- Keeps water out of a battery housing where a connector's flange is screwed to the inside of its wall. Target: IP55.
- Datum: the flange's centre. The flange is 52 x 132 mm with 6 mm corners. A raised land of 42 x 122 mm with 1 mm corners bears on the wall, and round it runs a ledge set back by 1.0 mm. The seal works between ledge and wall.
- The connector's window and four screws, at 17 mm and 58 mm from the centre lines, all lie within the land. Water can reach the land through them.
- The land sets the gap, so the screws can't close it further.
- Inside pressure can reach 10 kPa before a relief valve opens.
- The part has to stay on its flange while this is brought into the housing.
- -10 to 50 °C, in a garage or on a sheltered outside wall.
- 600,000 a year.

Flange and wall touch at the land, so the seal only has to fill a fixed 1.0 mm gap. Closed-cell sponge 1.5 mm thick is squeezed there by a third, which takes up small unevenness without a high screw force. Closed cells keep water from soaking through.

The ring is die cut from adhesive-backed sheet, a cheap way to make 600,000 flat rings a year. The adhesive holds it on the ledge during assembly.

- **Outline:** 52 x 132 mm with 6 mm corners, the flange's own edge, so it uses the whole ledge.
- **Opening:** 42.4 x 122.4 mm, which leaves 0.2 mm round the land. Sponge caught on the land would hold the flange off the wall.
- **Width:** 4.8 mm all round, corners included, as the inner and outer radii share their centres.
- **No screw holes:** the ring encloses window and screws together, so water that comes past a screw head is stopped at the same line.

CAD program (FreeCAD, mm):

```python
"""Flange gasket."""

import FreeCAD as App
import Part
from FreeCAD import Vector

FLANGE = (52, 132, 6)
FLANGE_GASKET_T = 1.5
FLANGE_GASKET_W = 5


def oblong(w, h, r, t, grow=0):
    """A plate of thickness t with rounded corners, centred on the origin in x and y."""
    w, h, r = w + 2 * grow, h + 2 * grow, r + grow
    plate = Part.makeBox(w, h, t, Vector(-w / 2, -h / 2, 0))
    corners = [e for e in plate.Edges if abs(e.CenterOfMass.z - t / 2) < 1e-6]
    return plate.makeFillet(r, corners)


outer = oblong(*FLANGE, FLANGE_GASKET_T)
inner = oblong(*FLANGE, FLANGE_GASKET_T, 0.2 - FLANGE_GASKET_W)
result = outer.cut(inner)
Part.show(result)
```
